- The job: carry one gearmotor and one idler axle under the deck of a small tracked robot.
- Datum: on the floor, midway between the axles; y to the rear, z up, in mm.
- Motor, against the inside face: shaft at (-57, 23.4), boss 7 across and 2.5 high, two M3 threads 17 apart in a level line. It must come out downward with the wall in place.
- Idler axle at (57, 23.4): an M4 bolt with a 4 mm square neck, put in from inside. It must shift 4.5 either way along y and be tightened from outside with one spanner.
- Cross ties, M3: (-72.5, 28), (-72.5, 14), (72.5, 14).
- Deck underside at z = 49.3. M3 fixings 15.5 inboard of the wall's inside face: a stud pointing down at y = -62, screws from above at y = 12 and 60.
- Load: up to 37 N of track pull on the idler axle, 29 outside the wall.
- Stay 8 clear of the floor. 2,000 a year.

The wall is a flat plate with three tabs folded inward at the top, in 2 mm 5052-H32, laser-cut. The tabs lie flat against the deck and reach its fixings, so no brackets are needed. The fold starts at z = 45.3, while the plate between the tabs ends at 42. The bend is therefore clear of the plate's edge and needs no relief cuts.

The motor's boss sits at the top of a 7.4 mm slot that runs out through the lower edge. With the sprocket off, take out two screws and the motor drops down. Rounded corners at the mouth lead the boss in.

The idler's slot is 16 × 4.3 mm. The bolt's square neck slides in it but can't turn, so the outside nut needs no second tool. The neck has about 4.6 mm of travel each way.

The front tab has a 3.4 mm hole for the stud. The other two have 4.2 mm holes for pressed-in nuts, so their screws are turned from above alone. The lower edge is 10 mm above the floor.

CAD program (OpenSCAD, mm):

```openscad
/*
Left wall, lying on its outside face (z = 0): X points to the front, Y up from the floor and Z inboard.
The blank is drawn with the brief's y along X and its z along Y, and is mirrored at the end.
*/

$fn = 96;
eps = 0.01;

LENGTH = 183.33;
DECK_TOP = 51.3;
M3_CLEAR = 3.4;
SHEET = 2;
BEND_R = 2;
BEND_K = 0.38;
DECK_CORNER = 2;
DECK_UNDER = DECK_TOP - SHEET;
WALL_IN = 37.5;
WALL_FRONT = -78;
WALL_REAR = 78;
WALL_BOTTOM = 10;
WALL_TOP = 42;
WALL_CORNER = 4;
TOP_CORNER = 0.9;
TABS = [[-70, -54], [6, 20], [50, 70]];  // folded under the deck
TAB_TIP_X = 17;
TAB_SCREW_X = 22;
TAB_STUD_Y = -62;
TAB_NUT_YS = [12, 60];
CLINCH_HOLE = 4.2;
TIES = [[-72.5, 28], [-72.5, 14], [72.5, 14]];
AXLE_SLOT = [16, 4.3];  // tensions the track, and keeps the axle's square neck from turning
PITCH = 9.5;
TEETH = 14;
RUN_LINKS = 12;
TREAD = 2.1;
PITCH_R = PITCH / 2 / sin(180 / TEETH);
AXLE_Y = RUN_LINKS * PITCH / 2;
AXLE_Z = PITCH_R + TREAD;
DRIVE_Y = -AXLE_Y;
IDLER_Y = AXLE_Y;
MOTOR_BOSS = [7, 2.5];
MOUTH_CORNER = 1;
MOTOR_SCREWS = 17;

function bend_allowance(angle) = PI / 180 * abs(angle) * (BEND_R + BEND_K * SHEET);

TAB_BEND = DECK_UNDER - SHEET - BEND_R;

// How high in the wall's blank a place on a tab lies.
function on_tab(x) = TAB_BEND + bend_allowance(90) + WALL_IN - BEND_R - x;

// What lies of a blank on one side of a line along X.
module beyond(y, way) {
    intersection() {
        children();
        translate([-LENGTH, way > 0 ? y : y - 2 * LENGTH])
            square(2 * LENGTH);
    }
}

// The sliver between a corner at the origin and the arc that rounds it.
module corner_sliver(r) {
    difference() {
        translate([-eps, -eps])
            square(r + eps);
        translate([r, r])
            circle(r);
    }
}

module wall_plate() {
    hull()
        for (end = [[WALL_FRONT, 1], [WALL_REAR, -1]]) {
            translate([end[0] + end[1] * WALL_CORNER, WALL_BOTTOM + WALL_CORNER])
                circle(WALL_CORNER);
            translate([end[0] + end[1] * TOP_CORNER, WALL_TOP - TOP_CORNER])
                circle(TOP_CORNER);
        }
}

module tab_blank(front, rear) {
    hull() {
        translate([front, WALL_TOP - 1])
            square([rear - front, 1]);
        for (x = [front + DECK_CORNER, rear - DECK_CORNER])
            translate([x, on_tab(TAB_TIP_X) - DECK_CORNER])
                circle(DECK_CORNER);
    }
    translate([front, WALL_TOP])
        mirror([1, 0])
            corner_sliver(TOP_CORNER);
    translate([rear, WALL_TOP])
        corner_sliver(TOP_CORNER);
}

// The motor's boss comes up this slot, so the wall stays on when a motor is changed.
module motor_slot() {
    width = MOTOR_BOSS[0] + 0.4;
    hull()
        for (y = [-AXLE_Z, AXLE_Z])
            translate([0, y])
                circle(d = width);
    for (side = [0, 1])
        mirror([side, 0])
            translate([width / 2, WALL_BOTTOM])
                corner_sliver(MOUTH_CORNER);
}

module wall_blank() {
    difference() {
        union() {
            wall_plate();
            for (tab = TABS)
                tab_blank(tab[0], tab[1]);
        }
        translate([DRIVE_Y, 0])
            motor_slot();
        for (x = [-MOTOR_SCREWS / 2, MOTOR_SCREWS / 2])
            translate([DRIVE_Y + x, AXLE_Z])
                circle(d = M3_CLEAR);
        translate([IDLER_Y, AXLE_Z])
            hull()
                for (way = [-1, 1])
                    translate([way * (AXLE_SLOT[0] - AXLE_SLOT[1]) / 2, 0])
                        circle(d = AXLE_SLOT[1]);
        for (place = concat(TIES, [[TAB_STUD_Y, on_tab(TAB_SCREW_X)]]))
            translate(place)
                circle(d = M3_CLEAR);
        for (y = TAB_NUT_YS)
            translate([y, on_tab(TAB_SCREW_X)])
                circle(d = CLINCH_HOLE);
    }
}

// Section of a tab's quarter bend, about the bend's axis.
module bend_section() {
    outer = BEND_R + SHEET;
    step = 90 / 24;
    polygon(concat(
        [[-eps, -outer]],
        [for (i = [0:24]) outer * [cos(-90 + i * step), sin(-90 + i * step)]],
        [[outer, eps], [BEND_R, eps]],
        [for (i = [0:24]) BEND_R * [cos(-i * step), sin(-i * step)]],
        [[-eps, -BEND_R]]
    ));
}

// The wall's blank with its tabs folded up.
module folded_wall() {
    linear_extrude(SHEET)
        beyond(TAB_BEND, -1)
            wall_blank();

    translate([0, TAB_BEND, SHEET + BEND_R]) {
        for (tab = TABS)
            translate([tab[0], 0, 0])
                rotate([90, 0, 90])
                    linear_extrude(tab[1] - tab[0])
                        bend_section();

        flange_start = TAB_BEND + bend_allowance(90);
        translate([0, SHEET + BEND_R, 0])
            rotate([90, 0, 0])
                linear_extrude(SHEET)
                    translate([0, -flange_start])
                        beyond(flange_start, 1)
                            wall_blank();
    }
}

mirror([1, 0, 0])
    folded_wall();
```
